Please design the rotating housing of a small outrunner motor that drives a 6 inch propeller. Heights are from the motor's mounting face, all on one axis.

It carries a steel magnet ring, 33 mm outside, from 6.2 to 16.2 mm high, to be bonded in. The shaft passes through its top, is 5.025 mm across there and is pressed in. A 9 mm collar on the shaft supports the housing from below at 18.3 mm. The propeller's 13.5 mm hub sits on top at 21.5 mm, and its nut clamps hub, housing and collar together with 2.5 kN.

Inside, the fixed windings reach 17.7 mm high and 12.6 mm radius, and need cooling air. The motor's leads pass underneath, so nothing may hang lower than the magnet ring. Peak torque is 0.28 N m; speed reaches 35,500 rpm unloaded. We build 1,600 a year.

At 35,500 rpm balance matters most, so the bell is turned from 7075 bar, with its windows milled afterwards. One piece keeps the ring's seat true to the shaft's bore.

The skirt is 34.6 mm across with a 33.04 mm bore. That leaves a wall of about 0.8 mm, enough because the steel ring holds itself together. It ends level with the ring, so the leads pass below.

The hub is 3.2 mm thick between collar and propeller. The clamp load bears on 39 mm² of collar, or 64 MPa, which 7075 takes easily. The ceiling clears the windings by 0.6 mm.

Six windows let air through to the windings. The spokes between them are 2.6 mm wide. Peak torque puts 0.28 / 0.0132 / 6 = 3.5 N on each at the rim, and the bending stress stays under 10 MPa. The shoulder is rounded at 4.5 mm.

The model, in OpenSCAD:

```openscad
// Motor bell.

$fn = 96;

FLUX_D = 33;
FLUX_H = 10;
FLUX_Z = 6.2;
BELL_D = 34.6;
BELL_CEILING = 18.3;
BELL_TOP = 21.5;
BELL_HUB = 13;
BELL_LOW = FLUX_Z;                           // the skirt ends level with the magnet ring, and leaves the leads room below
BELL_WINDOWS = 6;
WINDOW_IN = 7.5;
WINDOW_OUT = 13.2;
SPOKE = 2.6;
WINDOW_FILLET = 1.6;
GLUE = 0.04;                                 // play of a bonded round seat
LEAD_IN = 0.3;

module bell_windows() {
    offset(r = WINDOW_FILLET) offset(delta = -WINDOW_FILLET)
        difference() {
            circle(WINDOW_OUT);
            circle(WINDOW_IN);
            for (i = [0 : BELL_WINDOWS - 1])
                rotate(i * 360 / BELL_WINDOWS)
                    translate([WINDOW_OUT / 2, 0])
                        square([WINDOW_OUT + 1, SPOKE], center = true);
        }
}

// the bell's rounded shoulder
DOME_R = 4.5;
DOME_Z = 15.8;
DOME_STEPS = $fn / 4;
BELL_OUTSIDE = [
    [BELL_HUB / 2, BELL_TOP],
    for (i = [0 : DOME_STEPS])
        let (a = 90 - 90 * i / DOME_STEPS)
            [BELL_D / 2 - DOME_R + DOME_R * cos(a), DOME_Z + DOME_R * sin(a)],
    [BELL_D / 2, BELL_LOW]
];
BELL_INSIDE = [
    [(FLUX_D + GLUE) / 2 + LEAD_IN, BELL_LOW],
    [(FLUX_D + GLUE) / 2, BELL_LOW + LEAD_IN],
    [(FLUX_D + GLUE) / 2, FLUX_Z + FLUX_H],
    [15.2, FLUX_Z + FLUX_H],
    [15.2, BELL_CEILING - 1.2],
    [14, BELL_CEILING],
    [2.5 + LEAD_IN, BELL_CEILING],
    [2.5, BELL_CEILING + LEAD_IN],
    [2.5, BELL_TOP]
];

difference() {
    rotate_extrude()
        polygon(concat(BELL_OUTSIDE, BELL_INSIDE));
    linear_extrude(BELL_TOP)
        bell_windows();
}
```
